- One of two uprights in a lift mast; each carries a linear guide rail on its front.
- Datum: top of the mast's foot plate.
- Rail: 28 mm wide, 936 mm long, starting 35 mm up. Twelve M8 screws at 80 mm pitch, the first 63 mm up, each reaching 11 mm past the rail's base.
- Both rails must lie in one plane once the mast is welded.
- Two guide blocks, 290 mm apart, push and pull the rail with 1.9 kN each; stopping the arm's swing adds 1.6 kN to both. At the lift's upper stop they are 624 and 914 mm up.
- A load held still 1,500 mm out on the lift should move no more than 2 mm from this part's bending.
- Cross plates are welded to its plain sides and rear, and a cap closes its top.
- Room: 80 mm wide, 120 mm deep, 985 mm high.
- 400 a year; painted after welding.

Stiffness sets the section. The block pair puts 1.9 kN x 0.29 m = 550 N·m into the post. A 100 x 60 x 10 mm S235 tube, deep side fore and aft, keeps about 2.8 million mm⁴ after seat and threads. That gives a tilt of 0.0007 rad, or 1 mm at 1,500 mm. With the swing's 2.5 kN·m the stress reaches 50 MPa at the foot.

The tube is sawn to 975 mm, 4 mm beyond the rail's top end. Its 12 mm corners leave a 36 mm flat, enough for the 28 mm rail.

Welding bends the mast, so the rail's seat is milled afterwards: 2 mm deep and 28.1 mm wide, on both posts in one setting. It starts 22 mm up, so the cutter's 9 mm corner radius ends below the rail. The wall left is 8 mm, or 6.4 turns of M8.

A Ø6 mm hole near the foot vents the closed tube during welding.

CAD program (CadQuery, mm):

```python
"""Post."""

import cadquery as cq

DECK = 150
MAST_FOOT_T = 20
POST = (100, 60)
POST_WALL = 10
POST_CORNER = 12
POST_TOP = 1145
RAIL_SEAT = 2
RAIL_SEAT_FOOT = 22  # the rail's seat runs out this far above the mast's foot
RAIL_W = 28
RAIL_FOOT = 205
RAIL_HOLES = 12
RAIL_PITCH = 80
RAIL_END = 28

MAST_Z = DECK + MAST_FOOT_T
RAIL_BOLT_Z = [RAIL_FOOT + RAIL_END + k * RAIL_PITCH for k in range(RAIL_HOLES)]
POST_HOLES = [(0, z - MAST_Z) for z in RAIL_BOLT_Z]
POST_VENT = (0, 12)


def box_tube(w, h, wall, corner, length):
    outer = cq.Workplane("XY").rect(w, h).extrude(length).edges("|Z").fillet(corner)
    inner = (
        cq.Workplane("XY")
        .rect(w - 2 * wall, h - 2 * wall)
        .extrude(length)
        .edges("|Z")
        .fillet(corner - wall)
    )
    return outer.cut(inner)


seat = (
    cq.Workplane("YZ", origin=(POST[0] / 2, 0, RAIL_SEAT_FOOT + POST_TOP / 2))
    .rect(RAIL_W + 0.1, POST_TOP)
    .extrude(-RAIL_SEAT)
    .edges("|X")
    .fillet(9)
)
bolt_holes = (
    cq.Workplane("YZ", origin=(POST[0] / 2 - RAIL_SEAT, 0, 0))
    .pushPoints(POST_HOLES)
    .circle(8 / 2)
    .extrude(-(POST_WALL - RAIL_SEAT))
)
vent = (
    cq.Workplane("YZ", origin=(POST[0] / 2, 0, 0))
    .moveTo(*POST_VENT)
    .circle(6 / 2)
    .extrude(-POST_WALL)
)

post = (
    box_tube(*POST, POST_WALL, POST_CORNER, POST_TOP - MAST_Z)
    .cut(seat)
    .cut(bolt_holes)
    .cut(vent)
)

result = post
```
